To focus a laser engraver, the user slides its 0.35 kg head up or down a 3 mm carriage plate and locks it by hand. This part joins the two. The plate has two upright slots, 4.5 mm wide and 19 mm either side of the middle, through which M4 thumb screws reach this part from behind. From the screws' normal height, the slots run 19 mm down and 55 mm up. The head must travel 11 mm down and 37 mm up, stop there, and stay upright within 0.2°. On the centreline, the head's back has M3 threads 18 and 40 mm above the thumb screws. Screw heads 1.65 mm high stand out of the plate within a band 26 mm wide. Bolt tips limit the width to 47 mm. Production is 20,000 a year.

The head needs a guide as well as a clamp, and one of the plate's own slots can provide it. I extrude a 6063-T6 channel 45 mm wide and 5 mm thick with a rib, saw it 60 mm long, and mill the rib down to a tongue.

The tongue is 4.45 mm wide in the 4.5 mm slot and stands 2.5 mm high, within the plate's thickness. Its flanks guide over 21.5 mm, so 0.05 mm of play lets the head tilt by 0.13°. It reaches 8 mm below and 18 mm above the thumb screw, and its ends meet the slot's ends after exactly 11 and 37 mm. A 6 mm gap leaves room for the screw.

The channel, 28 mm wide and 2 mm deep, passes over the plate's screw heads. Its 3 mm floor takes two countersunk M3 screws into the head, and the lands beside it hold the M4 threads.

The part in build123d (millimetres):

```python
"""Focus slide. A channel that clears the carriage's screw heads, with a tongue that keeps the head upright and ends its travel.

It lies flat: x across, to the left, y up from its lower end, z from the head toward the carriage plate.
Names that end in _Z are heights above the table. The thumb screws are at 82 there, and at y = 12 here.
"""

from build123d import *

LEFT = (0, 1, 0)
BOTH = (-1, 1)
CUT = Mode.SUBTRACT
CLEAR = {2: 2.4, 2.5: 2.9, 3: 3.4, 4: 4.5, 5: 5.5}  # ISO 273 medium
SINK_D = 6.8  # takes an ISO 10642 M3 head
THUMB_Y, THUMB_Z, THUMB_SLOT_Z = 19, 82, (63, 137)
TONGUE_H, TONGUE_GAP, TONGUE_PLAY = 2.5, 6, 0.05  # the tongue runs in the left thumb screw's slot, above and below the screw
FOCUS_DOWN, FOCUS_UP = 11, 37
TONGUE_W, TONGUE_Z = CLEAR[4] - TONGUE_PLAY, (THUMB_SLOT_Z[0] + FOCUS_DOWN, THUMB_SLOT_Z[1] - FOCUS_UP)
SLIDE_W = 45  # narrower than the carriage plate, so that it passes the bolt tips, which allow 47
SLIDE_T, SLIDE_L, SLIDE_Z, SLIDE_RELIEF = 5, 60, 70, (28, 2)
SLIDE_SCREWS_Z = (100, 122)


def mirrored(half):
    """Closes the right half of an outline, or a list of circles, about x = 0."""
    return [*half, *[(-x, *rest) for x, *rest in reversed(half) if x]]


def upright_slot(x, ends, width):
    return x, sum(ends) / 2, ends[1] - ends[0], width, 90


def outline(corners):
    """A sketch from corners (x, y) and rounded corners (x, y, radius)."""
    with BuildSketch() as sketch:
        with BuildLine():
            Polyline(*[c[:2] for c in corners], close=True)
        make_face()
        for x, y, r in (c for c in corners if len(c) > 2 and c[2]):
            fillet(sketch.vertices().sort_by_distance((x, y, 0))[0], r)
    return sketch.sketch


def turned(profile):
    """A solid of revolution about z from points (radius, z)."""
    with BuildPart() as part:
        with BuildSketch(Plane.XZ):
            Polygon(*profile, align=None)
        revolve(axis=Axis.Z)
    return part.part


def sunk(m, d, depth):
    """A countersunk clearance hole that goes down from z = 0."""
    r = CLEAR[m] / 2
    return turned([(0, 0), (d / 2, 0), (r, r - d / 2), (r, -depth), (0, -depth)])


SLIDE_FLOOR = SLIDE_T - SLIDE_RELIEF[1]
SLIDE_SECTION = mirrored([(SLIDE_W / 2, 0), (SLIDE_W / 2, SLIDE_T), (SLIDE_RELIEF[0] / 2, SLIDE_T), (SLIDE_RELIEF[0] / 2, SLIDE_FLOOR)])
SLIDE_THUMBS = [(s * THUMB_Y, THUMB_Z - SLIDE_Z) for s in BOTH]
SLIDE_SINKS = [(0, z - SLIDE_Z) for z in SLIDE_SCREWS_Z]

x, z, length, width, turn = upright_slot(THUMB_Y, TONGUE_Z, TONGUE_W)
with BuildPart() as part:
    extrude(Plane.XZ * outline(SLIDE_SECTION), SLIDE_L, dir=LEFT)
    with BuildSketch(Plane.XY.offset(SLIDE_T)):
        with Locations((x, z - SLIDE_Z)):
            SlotOverall(length, width, rotation=turn)
        with Locations(SLIDE_THUMBS[1]):
            Rectangle(2 * width, TONGUE_GAP, mode=CUT)
    extrude(amount=TONGUE_H)
    with Locations(*SLIDE_THUMBS):
        Hole(4 / 2)
    with Locations(*[(x, y, SLIDE_FLOOR) for x, y in SLIDE_SINKS]):
        add(sunk(3, SINK_D, SLIDE_FLOOR), mode=CUT)

result = part.part
```
